The turning core of a saline stopcock, 3,000 a year. Heights are along its axis from the duct's centre.

- Seat in 316 steel: taper 1:6 on diameter, 8.6 mm at −6.5 and closing to a floor at 3.6. A 4.2 mm hole leads on upwards, then a spring with 4.3 mm inside diameter.
- The duct is 3 mm across. A quarter turn must shut it, tight at 100 kPa.
- The handle's socket, 4.04 mm round with a flat 1.57 mm from the axis, runs from 9 to 10.6. With the valve open, this flat faces along the duct. The handle brings up to 125 N·mm.
- An M2 screw comes down through the handle, ends at 7.2 and pulls with 17 N.
- It must still turn after steam at 134 °C, and come out for cleaning.

Steam decides the material. A hardened 17-4PH plug would grow about 5 µm less than its 316 seat, sink some 30 µm along the 1:6 taper and be gripped on cooling. Austenitic 303 grows with the seat and turns easily. The pair needs grease, but 17 N on the cone's 19.8 mm² of projected area is only 0.86 MPa.

The cone is turned, ground and lapped to the seat's own taper. It ends at 3.2, 0.4 mm short of the floor, so it can bed in as it wears. The wide end stands 0.2 mm proud.

A 3 mm cross hole matches the duct. At 90° about 2.8 mm of cone lies between the edges of hole and duct.

The 3.9 mm tail passes through the spring. A flat 1.5 mm from the axis takes the handle's torque, so the screw only pulls. Its thread runs down to 6.4 and gives 3.4 mm of engagement.

The model, in FreeCAD:

```python
"""Plug."""

import FreeCAD as App
import Part
from FreeCAD import Vector

EDGE = 0.2  # broken edges
TAPER = 1 / 6
DUCT_D = 3
BARREL_D = 10.8
BARREL_END = 6.5
SEAT_D, PLUG_PROUD = 8.6, 0.2
CONE_TOP = 3.2
TAIL_D = 3.9
TAIL_TOP = 10.6
FLAT_X = 1.5
FLAT_LOW = 8.6
SCREW = 2
SCREW_PITCH = 0.4
TAP_LOW = 6.4
TAP_DRILL_LOW = 5.4


def seat_r(z):
    return (SEAT_D - TAPER * (z + BARREL_END)) / 2


PLUG_LOW = -BARREL_END - PLUG_PROUD
PLUG_OUTLINE = [(TAIL_D / 2 - EDGE, TAIL_TOP), (TAIL_D / 2, TAIL_TOP - EDGE), (TAIL_D / 2, CONE_TOP), (seat_r(CONE_TOP), CONE_TOP),
                (SEAT_D / 2, -BARREL_END), (SEAT_D / 2 - PLUG_PROUD, PLUG_LOW)]


def section(*corners):
    """A closed outline through the corners."""
    points = [Vector(x, 0, z) for x, z in corners]
    return Part.Face(Part.makePolygon(points + points[:1]))


plug = section((0, TAIL_TOP), *PLUG_OUTLINE, (0, PLUG_LOW)).revolve(Vector(0, 0, 0), Vector(0, 0, 1), 360)
duct = Part.makeCylinder(DUCT_D / 2, BARREL_D, Vector(-BARREL_D / 2, 0, 0), Vector(1, 0, 0))
flat = Part.makeBox(TAIL_D, TAIL_D, TAIL_D, Vector(FLAT_X, -TAIL_D / 2, FLAT_LOW))
tap_drill = Part.makeCylinder((SCREW - SCREW_PITCH) / 2, TAIL_TOP - TAP_DRILL_LOW, Vector(0, 0, TAP_DRILL_LOW))
tap = Part.makeCylinder(SCREW / 2, TAIL_TOP - TAP_LOW, Vector(0, 0, TAP_LOW))

result = plug.cut(duct).cut(flat).cut(tap_drill).cut(tap).removeSplitter()
Part.show(result)
```
